4,000 pins a year, one for each circuit breaker. The pin connects the closing toggle to the cranks of the switching shaft.

Measured from the middle of the pin, on both sides alike:
- crank plates from 5.3 to 10.3 mm
- toggle links from 10.6 to 14.6 mm

All four plates have 8.1 mm holes and are hard or welded in place, so the pin is put in from the side and must then stay in. It may be free to turn. Between the cranks it is unsupported.

With the breaker closed, the toggle pushes with 1.8 kN, half through each link. The cranks swing 51° at every operation, and closing is a blow, not a slow push. The joint is greased at assembly and gets little care afterwards, in a dry indoor switchroom.

Each link loads the pin 4.8 mm outside the middle of its crank plate. That bends it with 900 N × 4.8 mm = 4.3 N·m, or about 86 MPa in a solid 8 mm section. The stress is modest, so wear and blows decide the material: 42CrMo4, turned, hardened to 48 HRC and ground where the plates swing on it.

The pin is plain, 33.6 mm long, with a groove for a 6 mm E-clip near each end. The grooves lie at 15.1 mm from the middle, just outside the links. They therefore weaken no section that carries the bending, and the clips have about 0.15 mm of play to the links.

Both ends are the same, with a 0.3 mm lead-in, so the fitter can push the pin in either way round.

The part in CadQuery (millimetres):

```python
"""Connection pin."""

import cadquery as cq

LINK_T = 4
OUTER_Y = 12.6

CLIPS = {2.3: (6, 0.6), 4: (9, 0.7), 6: (12, 0.7), 7: (14, 0.9), 9: (18.5, 1.1)}  # DIN 6799: groove, outside, thickness


def grooves(body, size, *middles):
    """Grooves for E-clips."""
    width = CLIPS[size][1] + 0.05
    for z in middles:
        ring = (
            cq.Workplane("XY", origin=(0, 0, z - width / 2))
            .circle(size / 2 + 5)
            .circle(size / 2)
            .extrude(width)
        )
        body = body.cut(ring)
    return body


TOGGLE_CLIP_Y = OUTER_Y + LINK_T / 2 + 0.5
TOGGLE_END_Y = TOGGLE_CLIP_Y + 1.7

pin = (
    cq.Workplane("XY")
    .circle(8 / 2)
    .extrude(TOGGLE_END_Y, both=True)
    .faces("|Z")
    .edges()
    .chamfer(0.3)
)
pin = grooves(pin, 6, -TOGGLE_CLIP_Y, TOGGLE_CLIP_Y)

result = pin
```
